Two side brushes meet in the middle of our sweeper and flick grit up into the machine there. Please design a shield over that spot.

x is forward from the drive axle, y sideways from the centre, z up from the floor. The bristle tips meet at x = 290, y = 0, and move at 2 m/s. At y = ±30 the bristles stand 19 mm high at x = 290 and 12 at x = 350; at y = ±45 it is 26 and 19, and at y = ±60 it is 33 and 25. A brush can ride up over litter, which adds 5 mm at x = 290 and 8.5 at x = 350.

Above is a flat steel base plate, 2 mm thick, underside at z = 100, which you may cut. The front wheel and its fork end at x = 238; the wheel touches the floor at x = 187. Ramps are 1:12. Nothing but grit loads it. We build 500 machines a year, one shield in each.

Grit flies up where the tips meet, so a plate has to lie close above x = 290 and be held from the base plate without standing in the bristles. One bent strip does both: it drops from the base plate just ahead of the fork, then runs forward from z = 42 to z = 29 at x = 350.

It is 90 mm wide. At y = ±60 a raised brush would reach about z = 34 at the front end and strike it; at ±45 it passes beneath. On the approach to a ramp the floor at x = 350 rises 163 / 12 = 14 mm, which stays under the front edge.

With only grit to stop, 1.5 mm mild steel is enough. It is laser cut with a single bend, and a 20 mm tab finds its slot in the base plate before welding.

The model, in CadQuery:

```python
"""Tongue. It lies over the place where the brushes meet, and keeps what they flick from flying up."""

import math

import cadquery as cq

LIGHT_GAUGE = 1.5
BASE_T = 2
TAB = 20
BASE_Z = 100
TONGUE_X = 239

# The section of a sheet folded along its middle line; the inside radius is one thickness.
line = [(TONGUE_X, BASE_Z), (TONGUE_X, 42), (350, 29)]
(top_x, top_z), (fold_x, fold_z), (tip_x, tip_z) = line
slope = math.atan2(fold_z - tip_z, tip_x - fold_x)
half = LIGHT_GAUGE / 2
rise = half * (1 - math.sin(slope)) / math.cos(slope)
dx, dz = half * math.sin(slope), half * math.cos(slope)
inside = (fold_x + half, fold_z + rise)
outside = (fold_x - half, fold_z - rise)

tongue = (
    cq.Workplane("XZ")
    .polyline([
        (top_x - half, top_z),
        outside,
        (tip_x - dx, tip_z - dz),
        (tip_x + dx, tip_z + dz),
        inside,
        (top_x + half, top_z),
    ])
    .close()
    .extrude(45, both=True)
    .edges(cq.selectors.NearestToPointSelector((inside[0], 0, inside[1])))
    .fillet(LIGHT_GAUGE)
    .edges(cq.selectors.NearestToPointSelector((outside[0], 0, outside[1])))
    .fillet(2 * LIGHT_GAUGE)
)

tab = (
    cq.Workplane("XY", origin=(TONGUE_X, 0, BASE_Z))
    .rect(LIGHT_GAUGE, TAB)
    .extrude(BASE_T)
)

result = tongue.union(tab)
```
